A drone's arm plugs into a socket tube, and your part has to hold it there without rattle. The socket is 40 outside, with two slits 3 wide running 42 back from its open end. The arm's spigot inside it, 35 across with a 31.5 bore, has 0.04 of play.

Take the datum on the axis, 16 behind the open end. There, a 4.2 mm hole goes through the top of socket and spigot. A knurled M4 screw, 14 long under its head, must pass through both from above as a second catch, and your part carries it. At the open end the arm has a shoulder 39 across.

On one side, a cable runs past 42 from the axis. The arm bends the joint with up to 45 N m while the rotors shake it. Users remove the arm often, outdoors, with one hex key. We need 400 a year.

The socket and spigot carry the bending. This part has to close the socket by a few hundredths and hold the catch screw, so it is a slit clamp ring, milled and bored from 6061-T6.

The bore is 40.04, an easy slide over the socket, with 0.5 lead-ins. The ring is 46 outside, a 3 mm wall that still flexes. It is 29 long, which spreads the grip over most of the slit length and stops 1.5 short of the open end.

A 1.5 mm saw cut parts two lugs. One M5 screw, 26 from the axis, draws them together: clearance in one lug, thread in the other. The lugs reach 31 from the axis and clear the cable.

On top, a boss rises to 25.5 and gives the M4 catch screw 5.5 mm of thread. With 14 mm under its head, the screw ends 11.5 from the axis, well inside the spigot. Fillets of 3.2 blend boss and lugs into the ring.

The part in FreeCAD (millimetres):

```python
"""Arm collar."""

import FreeCAD as App
import Part
from FreeCAD import Vector
from math import asin, cos, degrees, radians, sin, sqrt

CLEAR = {2: 2.4, 3: 3.4, 4: 4.5, 5: 5.5, 6: 6.6}
SLIP = 0.04
LEAD_IN = 0.5
SLEEVE_D = 40
SAW_W = 1.5
ARM_COLLAR = dict(bore=SLEEVE_D + SLIP, outer=46, length=29, lug_w=16, screw=5, screw_z=-26, boss=25.5)


def drilled(part, holes):
    """Plain holes, and threads that run right through."""
    for at, along, d, depth in holes:
        start = Vector(*at) - Vector(*along) * 0.3
        part = part.cut(Part.makeCylinder(d / 2, depth + 0.3, start, Vector(*along)))
    return part


def collar_holes(lug_w, screw, screw_z, boss):
    mouth, down = (0, lug_w / 2 + 5, screw_z), (0, -1, 0)
    return {"spot": [(mouth, down, max(8, 2 * screw - 0.5), 6)],
            "clear": [((0, lug_w / 2 - 1, screw_z), down, CLEAR[screw], lug_w / 2 - 1)],
            "taps": [((0, lug_w / 2 - 1, screw_z), down, screw, lug_w + 1), ((0, boss, 0), down, 4, 8)]}


def outline(x, outer, lug_w, screw_z, boss):
    """The collar's outer profile at x: its arcs in order, joined by straight lines."""
    r, half, blend = outer / 2, lug_w / 2, 3.2
    side = half + blend
    reach = sqrt((r + blend) ** 2 - side ** 2)
    a = degrees(asin(side / (r + blend)))
    foot = screw_z - 5
    # centre y and z, radius, start and end angle from +y towards +z
    arcs = [
        (0, 0, r, a, 270 - a),
        (-side, -reach, blend, 90 - a, 0),
        (-half + 2, foot + 2, 2, 180, 270),
        (half - 2, foot + 2, 2, 270, 360),
        (side, -reach, blend, 180, 90 + a),
        (0, 0, r, 270 + a, 360 - a),
        (reach, -side, blend, 180 - a, 90),
        (boss - 1, -half + 1, 1, 270, 360),
        (boss - 1, half - 1, 1, 0, 90),
        (reach, side, blend, 270, 180 + a),
    ]
    points = [[Vector(x, y + rad * cos(radians(t)), z + rad * sin(radians(t)))
               for t in (start, (start + end) / 2, end)]
              for y, z, rad, start, end in arcs]
    edges = []
    for i, (first, middle, last) in enumerate(points):
        edges.append(Part.Arc(first, middle, last).toShape())
        following = points[(i + 1) % len(points)][0]
        if last.distanceToPoint(following) > 0.001:
            edges.append(Part.LineSegment(last, following).toShape())
    return Part.Wire(edges)


def collar(bore, outer, length, lug_w, screw, screw_z, boss):
    """A slit clamp ring about x, with its lugs along -z. On the arm +y is up, so the boss is on top and the lugs are at the side."""
    ring = Part.Face(outline(-length / 2, outer, lug_w, screw_z, boss))
    part = ring.extrude(Vector(length, 0, 0))
    part = part.cut(Part.makeCylinder(bore / 2, length + 2, Vector(-length / 2 - 1, 0, 0), Vector(1, 0, 0)))
    rims = [e for e in part.Edges if isinstance(e.Curve, Part.Circle) and abs(e.Curve.Radius - bore / 2) < 0.01]
    part = part.makeChamfer(LEAD_IN, rims)
    part = part.cut(Part.makeBox(length + 2, SAW_W, outer, Vector(-length / 2 - 1, -SAW_W / 2, -outer)))
    for holes in collar_holes(lug_w, screw, screw_z, boss).values():
        part = drilled(part, holes)
    return part


result = collar(**ARM_COLLAR)
Part.show(result)
```
